- Hoses are parted above and behind the electrics of a cleaning machine. This cover keeps the drips off them.
- Datum: the chassis floor, at the middle of the rear face of the upright plate that carries the electrics.
- The plate is 280 mm wide. Devices and cables stand up to 78 mm behind it.
- On top, 270 mm up, the plate has a tab reaching forward, with two M4 threads 18 mm to each side and 15 mm ahead of the datum. The tab is 60 mm wide. Beside it the plate ends 254 mm up, and cables cross forward over that edge, up to 267 mm up.
- A bundle of leads up to 30 mm wide comes in from behind, 22 mm right of the middle and 108 mm up. After a service it is still in place when the cover goes back on from above.
- Tank walls stand 96 mm behind the datum and 153 mm to each side; a hose passes 277 mm up. A level probe 16 mm across stands out of the rear wall, 22 mm right of the middle and 42 mm up, to 84 mm behind the datum; its lead runs on forward.
- About 25 W of heat must get out. 150 a year.

Drips come from above and behind, so the cover needs a roof, a back and two sides, and can stay open below for heat and cables. One sheet does it: 1.5 mm aluminium 5052, laser-cut and folded. It needs no paint in the damp.

The back stands 88 mm behind the plate, clear of the cables, and 7 mm from the tank. The sides are 292 mm apart inside. They and the back end 20 mm above the floor, which lets air in. Warmed, it leaves over the plate's top edge, through the 16 mm under the roof on each side of the tab.

A notch 44 mm wide, open at the bottom and 126 mm up at its top, lets the cover drop over the leads without unplugging them. It also clears the level probe, which reaches through the plane of the back. The roof reaches forward over the tab, where two M4 screws hold it.

The roof ends 3 mm short of each side wall. That slit lies outside the plate's width, so a drip through it misses the devices.

The model, in CadQuery:

```python
"""Splash cover. It roofs the electrics and shuts them off from the wet joints behind; it is open below, for the cables and the heat.

The brief's datum lies at (0, 228, 190) here; x is to the right, y forward and z up."""

import cadquery as cq

BODY_Z = 190
CABLE_WAY_X = 22
SHEET = 1.5
POWER_Y = 230
POWER_TOP = 444
SPLASH_Y, SPLASH_Z, SPLASH_HALF = 140, 460, 146
CLEAR = {3: 3.4, 4: 4.5, 5: 5.5, 6: 6.6, 8: 9}

SPLASH_SCREWS = [(18, POWER_Y + 13), (-18, POWER_Y + 13)]

BACK = SPLASH_Y - SHEET

walls = (
    cq.Workplane("XY", origin=(0, BACK, BODY_Z + 20))
    .box(2 * (SPLASH_HALF + SHEET), POWER_Y - BACK, SPLASH_Z - 2 - (BODY_Z + 20), centered=(True, False, False))
    .edges("|Z and <Y")
    .fillet(2 * SHEET)
    .faces(">Y or >Z or <Z")
    .shell(-SHEET)
)

roof = (
    cq.Workplane("XY", origin=(0, BACK, POWER_TOP))
    .box(2 * (SPLASH_HALF - 3), POWER_Y + 24 - BACK, SPLASH_Z + SHEET - POWER_TOP, centered=(True, False, False))
    .edges("|X and <Y and >Z")
    .fillet(2 * SHEET)
    .faces(">Y or <Z or <X or >X")
    .shell(-SHEET)
)

conduit_port = (
    cq.Workplane("XY", origin=(CABLE_WAY_X, BACK, BODY_Z))
    .box(44, SHEET, 316 - BODY_Z, centered=(True, False, False))
    .edges("|Y")
    .fillet(12)
)

screw_holes = (
    cq.Workplane("XY", origin=(0, 0, SPLASH_Z))
    .pushPoints(SPLASH_SCREWS)
    .circle(CLEAR[4] / 2)
    .extrude(SHEET)
)

result = walls.union(roof).cut(conduit_port).cut(screw_holes)
```
